Under the end of a sliding beam, a gearmotor drives a vertical pulley shaft; this part holds the motor there and shields it. Datum is the shaft's axis at the underside of the pulley housing, which has a 24 mm pilot bore and three M5 threads on a 38 mm circle, one on the side away from the beam and the others 135° to each side of it. The shaft's head is 19 mm across, reaches 14.5 mm down and has two set screws 7 mm down, at right angles, which a key must reach. The motor, 42 mm across and 59 mm long, hangs on a disc 55.6 mm across and 5 mm thick with four holes for M3 on a 49 mm circle. Its cord enters by an M16 × 1.5 gland 50 mm down. Later, a larger motor's plate may fit below by M4 screws on an 80 mm circle. Peak torque is 2.1 N m, a fixed cover lies 95 mm down, and 200 a year are required.

Housing pilot, shaft and motor share one axis, so a round bell turned from 6061-T6 bar suits them. It is 68 mm across and 75 mm long. A 2 mm spigot centres it in the housing.

The 13 mm web takes the three M5 screws from inside, with sunk heads, and four M3 threads for the motor's disc. Its 20.5 mm hole clears the shaft's head. Two 4.5 mm holes through the web's side lead a key to the set screws.

The 56 mm bore leaves 0.2 mm round the disc, so the shaft can centre the motor before its screws are tightened. The motor ends 77 mm down, 18 mm above the cover.

A milled flat on the side seats the gland, whose thread has 4 mm of wall. Eight ears with M4 threads on the lower rim are ready for a larger motor.

CAD program (FreeCAD, mm):

```python
"""Motor flange. Hangs from z = 0. The gearmotor sits inside on its plate, against the web"""

import math
import FreeCAD as App
import Part
from FreeCAD import Vector

PITCH = {3: 0.5, 4: 0.7, 5: 0.8, 6: 1, 16: 1.5}  # M16 is the cable gland's fine thread
CLEARANCE = {3: 3.4, 4: 4.5, 5: 5.5, 6: 6.6}
COUNTERBORE = {3: 6, 4: 7.5, 5: 9.5, 6: 11}
SPIGOT_H = 2
HOUSING_W = 46
HOUSING_PILOT = 24
DRIVE_PCD = 38
DRIVE_ANGLES = (0, 135, 225)
BELL_D, BELL_L, BELL_BORE, BELL_WEB, BELL_SHOULDER_R, BELL_GRIP = 68, 75, 56, 13, 5, 7.5
BELL_RIM_D, BELL_RIM_T, EAR_PCD, EAR_R, EAR_ROOT_R, EARS, EAR_ANGLE = 75, 6, 80, 5.5, 7, 8, 0
HEAD_SCREW_Z = 30
HEAD_HOLE = 20.5
MOTOR_PLATE_PCD = 49
MOTOR_PLATE_ANGLE = 67.5
GLAND_D = 16
GLAND_Z = -50
GLAND_FLAT_W = 24
GLAND_SEAT = 32
RIGHT = Vector(1, 0, 0)
FAR = Vector(0, 1, 0)
UP = Vector(0, 0, 1)
DOWN = Vector(0, 0, -1)


def drilled(shape, points, out, d, depth):
    return shape.cut([Part.makeCylinder(d / 2, depth, Vector(*p), out * -1) for p in points])


def tapped(shape, points, out, size, depth, through=False):
    shape = drilled(shape, points, out, size, depth)
    if not through:
        shape = drilled(shape, points, out, size - PITCH[size], depth + 2 * PITCH[size])
    return shape


def counterbored(shape, points, out, size, thickness, grip):
    """Holes for cap screws whose heads bear on `grip` of the thickness."""
    shape = drilled(shape, points, out, CLEARANCE[size], thickness)
    return drilled(shape, points, out, COUNTERBORE[size], thickness - grip)


def polar(diameter, angles):
    return [(diameter / 2 * math.cos(math.radians(a)), diameter / 2 * math.sin(math.radians(a))) for a in angles]


DRIVE_SCREWS = polar(DRIVE_PCD, DRIVE_ANGLES)
MOTOR_PLATE_SCREWS = polar(MOTOR_PLATE_PCD, [MOTOR_PLATE_ANGLE + 90 * k for k in range(4)])
HEAD_SCREWS = (FAR, RIGHT)  # by their direction
BELL_SPIGOT_D, BELL_WINDOW_D, BELL_WINDOW_Z = HOUSING_PILOT - 0.06, 4.5, HOUSING_W / 2 - HEAD_SCREW_Z


def ear_face(z):
    """The rim with its ears, their roots rounded."""
    rim_r = BELL_RIM_D / 2
    ear = Vector(EAR_PCD / 2, 0, 0)
    # centre of the root's arc, which touches the rim and the ear from outside
    to_rim, to_ear = rim_r + EAR_ROOT_R, EAR_R + EAR_ROOT_R
    x = (ear.x**2 + to_rim**2 - to_ear**2) / (2 * ear.x)
    root = Vector(x, math.sqrt(to_rim**2 - x**2), 0)
    on_rim = root * (rim_r / to_rim)
    on_ear = ear + (root - ear) * (EAR_R / to_ear)
    middle = root + (on_rim + on_ear - root * 2).normalize() * EAR_ROOT_R

    def across(v):
        return Vector(v.x, -v.y, v.z)

    step = 360 / EARS
    half = math.radians(step / 2)
    next_ear = App.Rotation(UP, step).multVec(across(on_rim))
    arcs = [
        Part.Arc(across(on_rim), across(middle), across(on_ear)).toShape(),
        Part.Arc(across(on_ear), ear + Vector(EAR_R, 0, 0), on_ear).toShape(),
        Part.Arc(on_ear, middle, on_rim).toShape(),
        Part.Arc(on_rim, Vector(rim_r * math.cos(half), rim_r * math.sin(half), 0), next_ear).toShape(),
    ]
    edges = [e.rotated(Vector(0, 0, 0), UP, EAR_ANGLE + step * k) for k in range(EARS) for e in arcs]
    return Part.Face(Part.Wire(edges)).translated(Vector(0, 0, z))


p = Part.makeCylinder(BELL_D / 2, BELL_L, Vector(0, 0, -BELL_L))
p = p.makeFillet(BELL_SHOULDER_R, [e for e in p.Edges if e.CenterOfMass.z > -0.01])
spigot = Part.makeCylinder(BELL_SPIGOT_D / 2, SPIGOT_H)
rim = ear_face(-BELL_L).extrude(UP * BELL_RIM_T)
p = p.fuse(spigot).fuse(rim).removeSplitter()
p = drilled(p, [(0, 0, -BELL_L)], DOWN, BELL_BORE, BELL_L - BELL_WEB)
p = drilled(p, [(0, 0, SPIGOT_H)], UP, HEAD_HOLE, BELL_L)
p = counterbored(p, [(-x, y, -BELL_WEB) for x, y in DRIVE_SCREWS], DOWN, 5, BELL_WEB, BELL_GRIP)
p = tapped(p, [(x, y, -BELL_WEB) for x, y in MOTOR_PLATE_SCREWS], DOWN, 3, 8)
p = tapped(p, [(x, y, -BELL_L) for x, y in polar(EAR_PCD, [EAR_ANGLE + 360 * k / EARS for k in range(EARS)])], DOWN, 4, BELL_RIM_T, through=True)
for out in HEAD_SCREWS:  # for the set screws' key
    p = drilled(p, [out * (BELL_D / 2) + Vector(0, 0, BELL_WINDOW_Z)], out, BELL_WINDOW_D, BELL_D / 2)
# seat of the cord's gland
p = p.cut(Part.makeBox(BELL_D, BELL_D, GLAND_FLAT_W, Vector(-BELL_D / 2, GLAND_SEAT, GLAND_Z - GLAND_FLAT_W / 2)))
p = tapped(p, [(0, GLAND_SEAT, GLAND_Z)], FAR, GLAND_D, GLAND_SEAT / 2, through=True)

result = p.removeSplitter()
Part.show(result)
```
